Two upright plates carry the control console of a walking trainer on two level steel bars of 25 mm diameter. The rear bar's axis is the datum; the front one is 68 mm ahead. One plate also holds the balance lever: an M8 pivot screw 125 mm ahead, a 6 mm stop pin 19 mm below that, and an M16 ball plunger 154 mm ahead. The lever may be pulled with 150 N at 110 mm from its pivot. A floor panel closes the console from below with M4 screws, in a plane 41 mm under the datum that rises forward by 3 degrees. A pad is screwed on from the rear, 33 mm behind the datum, by M5 screws at heights 0 and 45 mm. The console's ceiling is 61 mm up as far as about 84 mm ahead of the datum; from there it slopes down, to about 31 mm up at 180 mm ahead. We need 160 a year, two per machine.

Screws arrive from the side, from below and from the rear, so the plate must be thick enough to be tapped in its edges. At 12 mm, an M5 thread keeps 3.5 mm on each side, and the M8 pivot screw engages about 9 mm. It is milled from 6061-T6.

Both plates are made alike, with the lever's holes in each, so there is only one part to make.

The two bars pass through 25 mm holes, and an M6 set screw from below fixes the plate on each. With the lever upright, a level pull on it is 150 x 0.110 = 16.5 N m, which the bars take as a pair of 243 N forces.

The lower edge follows the floor panel's slope and has three M4 threads. At the rear the plate rises to 53 mm to hold the upper pad screw. Ahead of that it drops to about 24 mm, since nothing there needs more height.

CAD program (CadQuery, mm):

```python
"""Cheek."""

import math
import cadquery as cq

PITCH = {2: 0.4, 3: 0.5, 4: 0.7, 5: 0.8, 6: 1, 8: 1.25, 10: 1.5, 12: 1.75, 16: 2}  # ISO 261 coarse
CROSS_X = (220, 288)
CROSS_D = 25
CONSOLE_WALL = 3
CONSOLE_REAR = -36
CONSOLE_LOW = -41
CONSOLE_RAKE = 3
CHEEK_T = 12
CHEEK_FRONT = 180
CHEEK_SCREWS = (-18, 105, 172)
LEVER_X = 125
DETENT_R = 29
STOP_R = 19
STOP_SEAT = 5.97
PAD_SCREW_Z = (0, 45)


def tapped(body, plane, points, m, depth):
    """Blind threads, with the tap drill's run-out under them."""
    return (
        body.copyWorkplane(cq.Workplane(plane))
        .pushPoints(points)
        .cboreHole(round(m - PITCH[m], 1), m, depth, depth + 2 * PITCH[m])
    )


CROSS_GAP = CROSS_X[1] - CROSS_X[0]
rake = math.radians(CONSOLE_RAKE)
RIM = cq.Plane(
    origin=(0, 0, CONSOLE_LOW),
    xDir=(math.cos(rake), 0, math.sin(rake)),
    normal=(math.sin(rake), 0, -math.cos(rake)),
)  # the shell's lower edge

rear, face = CONSOLE_REAR + CONSOLE_WALL, CHEEK_T / 2
rim = lambda x: (x, CONSOLE_LOW + x * math.tan(rake))
REAR = cq.Plane(origin=(rear, 0, 0), xDir=(0, 0, 1), normal=(-1, 0, 0))

corners = [rim(rear), rim(CHEEK_FRONT), (CHEEK_FRONT, 20), (20, 24), (-5, 53), (rear, 53)]
cheek = cq.Workplane("XZ").polyline(corners).close().extrude(face, both=True)
for (x, z), r in zip(corners[1:5], (2, 10, 20, 6)):
    cheek = cheek.edges("|Y").edges(cq.selectors.NearestToPointSelector((x, 0, z))).fillet(r)

side = cq.Workplane("XZ", origin=(0, -face, 0))
cheek = cheek.copyWorkplane(side).pushPoints([(0, 0), (CROSS_GAP, 0)]).hole(CROSS_D)
for x, z, d in ((LEVER_X, 0, 8), (LEVER_X + DETENT_R, 0, 16), (LEVER_X, -STOP_R, STOP_SEAT)):
    cheek = cheek.copyWorkplane(side).pushPoints([(x, z)]).hole(d)

# 7 mm from below, ending in the drill's point, and 6 mm on into the cross hole
bore = (
    cq.Workplane("XZ")
    .polyline([(0, CONSOLE_LOW - 1), (3.5, CONSOLE_LOW - 1), (3.5, -26), (3, -25.7), (3, 0), (0, 0)])
    .close()
    .revolve(360, (0, 0), (0, 1))
)
for x in (0, CROSS_GAP):
    cheek = cheek.cut(bore.translate((x, 0, 0)))

cheek = tapped(cheek, RIM, [(x, 0) for x in CHEEK_SCREWS], 4, 11)
cheek = tapped(cheek, REAR, [(z, 0) for z in PAD_SCREW_Z], 5, 12)

result = cheek
```
